Two copper busbars, 12 V apart, run across a power shelf above a circuit board. Supports carry them from the steel floor and keep them insulated.

Heights are from the floor; distances are fore and aft from the middle of the gap between the bars.

- Bars: undersides at 15.5, each 35 deep, 2 apart. Each has a vertical 4.5 mm hole 12 from the middle, with its screw coming from above.
- Floor: two M4 standoffs, 7.1 in diameter and 7 high, at 26 each side of the middle.
- Board: from 3 to 4.6 high, with 13.4 mm holes round the standoffs. It may carry no load.
- Modules come to within 43 of the middle at the front. Width along the bars: 30 at most.
- Load: 150 N rearward, 23 above the floor, when a module is pushed home; assume one support takes it all.
- Warm air flows past; flame-retardant material.
- 3,000 a year.

The support has to insulate, locate and carry a push, all in 15.5 mm of height. Glass-filled PBT V0, injection moulded, is stiff enough when warm and forms all the details in one piece.

A 3 mm deck, 13 mm wide, lies under both bars. A 1.8 mm ridge stands in their 2 mm gap and a lip at each end holds them fore and aft.

Two legs pass through the board's holes and stand on the floor, so the board carries nothing. Each fits over a standoff with 0.1 mm play, and a screw in a well from above clamps a 2 mm web to it. The 150 N push tips the support with 150 × 23 = 3,450 N·mm; legs 52 mm apart resist that with 66 N each.

Two bosses with 5 mm holes take heat-set M4 inserts for the bar screws. They end 1.5 mm above the board. A 2.4 mm rib joins legs and bosses. Draft is 1° outside on legs, bosses and rib. The deck, ridge and lips are drawn straight and need the same before the mould is cut; it takes at most 0.1 mm off a face.

CAD program (CadQuery, mm):

```python
"""Bar support. The deck's underside lies on z = 0, 12.5 above the floor. The legs pass through the board and stand on the floor, each round a standoff.

PLATE_TOP, PLATE_Z, BAR_Z, POST_H, BOARD_Z and BOARD_TOP count from the underside of the floor's 1 mm sheet, so they are 1 more than heights from the floor.
"""

import cadquery as cq

SHEET = 1
DRAFT = 1
PLATE_T = 10
PLATE_TOP = 41.5
PLATE_Z = PLATE_TOP - PLATE_T
M4_CLEAR = 4.5
BAR_W = 35
BAR_H = 15
BAR_GAP = 2
BAR_Z = PLATE_Z - BAR_H
SUPPORT_W, SUPPORT_DECK, SUPPORT_SCREW, SUPPORT_POST, M4_INSERT = 13, 3, 12, 26, 5
POST_D, POST_H, POST_FLOOR = 7.1, 8, 2  # M4 standoffs, which locate the supports
BOARD_T = 1.6
BOARD_Z = 4
BOARD_TOP = BOARD_Z + BOARD_T
UP = (True, True, False)


def support_wells():
    """Room for the heads of the screws that hold a support on its standoffs."""
    return (
        cq.Workplane("XY", origin=(0, 0, POST_H + POST_FLOOR + SUPPORT_DECK - BAR_Z))
        .rarray(2 * SUPPORT_POST, 1, 2, 1)
        .circle(8.4 / 2)
        .extrude(BAR_Z - POST_H - POST_FLOOR, taper=-DRAFT)
    )


deck, reach = BAR_Z - SUPPORT_DECK, BAR_W + BAR_GAP / 2 + 0.3
legs, bosses = deck - SHEET, deck - BOARD_TOP - 1.5

top = cq.Workplane("XY", origin=(0, 0, SUPPORT_DECK))
support = (
    cq.Workplane("XY")
    .box(2 * (reach + 2), SUPPORT_W, SUPPORT_DECK, centered=UP)
    .union(top.box(BAR_GAP - 0.2, SUPPORT_W, 2.5, centered=UP))
    .union(top.rarray(2 * (reach + 1), 1, 2, 1).box(2, SUPPORT_W, 2.5, centered=UP))
)
for x, outside, height in ((SUPPORT_SCREW, 2 * M4_INSERT, bosses), (SUPPORT_POST, SUPPORT_W - 0.4, legs)):
    support = support.union(
        cq.Workplane("XY").rarray(2 * x, 1, 2, 1).circle(outside / 2).extrude(-height, taper=DRAFT)
    )
support = support.union(cq.Workplane("XY").rect(2 * SUPPORT_POST, 2.4).extrude(-bosses, taper=DRAFT))
support = support.cut(support_wells())
support = support.cut(
    cq.Workplane("XY", origin=(0, 0, POST_H - deck))
    .rarray(2 * SUPPORT_POST, 1, 2, 1)
    .circle(POST_D / 2 + 0.05)
    .extrude(-POST_H, taper=-DRAFT / 2)
)
for x, diameter in ((SUPPORT_SCREW, M4_INSERT), (SUPPORT_POST, M4_CLEAR)):
    support = support.copyWorkplane(top).rarray(2 * x, 1, 2, 1).hole(diameter)

result = support
```
